On the lid of the AGV's base, under the lifting deck, stands a low laser scanner that looks toward the rear. Whoever reaches in behind it to clean could knock it. Please give it a seat that also guards its back.

From the scanner's axis: the housing is 76 mm across and 30 mm high, with two M4 threads in its base 20 mm to each side and its cable leaving at the centre. The lid below has matching 4.5 mm holes and a 12.2 mm cable hole. Behind the scanner, a moving sleeve begins 138 mm away. The deck's underside is never less than 228 mm above the lid.

Take a push of 50 N at the guard's top. It is in plain view and wiped daily. 60 a year.

Seat and guard are one angle of 3 mm stainless 304, laser-cut, bent once and polished because it shows.

The foot lies between lid and scanner. Two 4.5 mm holes let the scanner's own screws clamp it from below, and a 12.2 mm hole passes the cable. The upright is 62 mm wide and 105 mm high, well above the 30 mm housing. Its front face is 39 mm behind the axis, 1 mm clear of the scanner.

The deck limits that height: lowered, it leaves 228 − 105 = 123 mm above the upright, and 120 mm keeps an arm from being crushed (ISO 13854). An upright of 115 mm would leave 113 mm, 7 mm too little.

Two windows, 17 × 64 mm, open the upright. Ears 72 mm wide broaden the strips beside them at the foot. The weakest section is just above the ears, with 28 mm of width left: 50 N × 57 mm / 42 mm³ = 68 MPa, well under 304's yield of about 200 MPa.

The model, in build123d:

```python
"""Scanner guard."""

from functools import cache
from math import radians, tan
from build123d import *

SIDES = (-1, 1)
REAR_SCAN_SCREW = 20
GUARD_W, GUARD_H, GUARD_BACK, GUARD_T, GUARD_EARS, GUARD_EAR_Z = 62, 105, 42, 3, (72, 20), 38  # its height leaves room for an arm under the lowered deck
CLEAR = {3: 3.4, 4: 4.5, 5: 5.5, 6: 6.6, 8: 9, 12: 13.5}
CUT = Mode.SUBTRACT


def across(axis, at):
    return {"x": Plane.YZ.offset(at), "y": Plane.XZ.offset(-at), "z": Plane.XY.offset(at)}[axis]


def pull(sketch, axis, span, mode=Mode.ADD):
    """Extrudes a sketch along an axis, or along a plane's normal, over a span."""
    plane = axis.offset(span[0]) if isinstance(axis, Plane) else across(axis, span[0])
    way = axis.z_dir if isinstance(axis, Plane) else Vector(*(float(axis == k) for k in "xyz"))
    extrude(plane * sketch, amount=span[1] - span[0], dir=way, mode=mode)


def rounded(points, radii):
    """Draws a line through the points into the open BuildLine, with a radius at each corner."""
    points = [Vector(*p[:2]) for p in points]
    here = points[0]
    for before, corner, after, radius in zip(points, points[1:], points[2:], radii):
        a, b = (before - corner).normalized(), (after - corner).normalized()
        reach = radius / tan(radians(a.get_angle(b)) / 2)
        if (corner + a * reach - here).length > 1e-6:
            Line(here, corner + a * reach)
        here = corner + b * reach
        if radius:
            TangentArc(corner + a * reach, here, tangent=-a)
    if (points[-1] - here).length > 1e-6:
        Line(here, points[-1])


def outline(points):
    """A face from corners (u, v) or (u, v, radius)."""
    start = [(a + b) / 2 for a, b in zip(points[0][:2], points[-1][:2])]
    with BuildSketch(mode=Mode.PRIVATE) as sketch:
        with BuildLine() as line:
            rounded([start, *points, start], [p[2] if len(p) > 2 else 0 for p in points])
        make_face(line.edges())
    return sketch.sketch


def prism(axis, points, span, mode=Mode.ADD):
    pull(outline(points), axis, span, mode)


def pads(axis, spots, size, radius, span, mode=Mode.ADD):
    with BuildSketch(mode=Mode.PRIVATE) as sketch:
        with Locations(*spots):
            RectangleRounded(*size, radius) if radius else Rectangle(*size)
    pull(sketch.sketch, axis, span, mode)


def rounds(axis, spots, d, span, mode=Mode.ADD):
    with BuildSketch(mode=Mode.PRIVATE) as sketch:
        with Locations(*spots):
            Circle(d / 2)
    pull(sketch.sketch, axis, span, mode)


def holes(axis, spots, d, span):
    rounds(axis, spots, d, span, CUT)


def fold(axis, points, t, span, radii=None):
    """Bent sheet: the points run along one face, the metal lies t to their left, radii are inside radii."""
    points = [Vector(*p) for p in points]
    ways = [(b - a).normalized() for a, b in zip(points, points[1:])]
    lefts = [Vector(-w.Y, w.X) for w in ways]
    mitres = [lefts[0], *((a + b) / (1 + a.dot(b)) for a, b in zip(lefts, lefts[1:])), lefts[-1]]
    backs = [p + m * t for p, m in zip(points, mitres)]
    outer = [a.cross(b).Z * t > 0 for a, b in zip(ways, ways[1:])]
    radii = radii or [abs(t)] * len(outer)
    face = [0, *(r + abs(t) * o for r, o in zip(radii, outer)), 0]
    back = [0, *(r + abs(t) * (not o) for r, o in zip(radii, outer)), 0]
    prism(axis, [*((p.X, p.Y, r) for p, r in zip(points, face)), *((p.X, p.Y, r) for p, r in zip(backs[::-1], back[::-1]))], span)


@cache
def make_scanner_guard():
    with BuildPart() as guard:
        fold("x", [(-20, 0), (GUARD_BACK, 0), (GUARD_BACK, GUARD_H)], GUARD_T, (-GUARD_W / 2, GUARD_W / 2))
        pads("y", [(0, GUARD_EAR_Z)], GUARD_EARS, 2, (GUARD_BACK - GUARD_T, GUARD_BACK))
        pads("y", [(s * 19, 63) for s in SIDES], (17, 64), 2, (GUARD_BACK - GUARD_T, GUARD_BACK), CUT)
        holes("z", [(s * REAR_SCAN_SCREW, 0) for s in SIDES], CLEAR[4], (0, GUARD_T))
        holes("z", [(0, 0)], 12.2, (0, GUARD_T))
    return guard.part


result = make_scanner_guard()
```
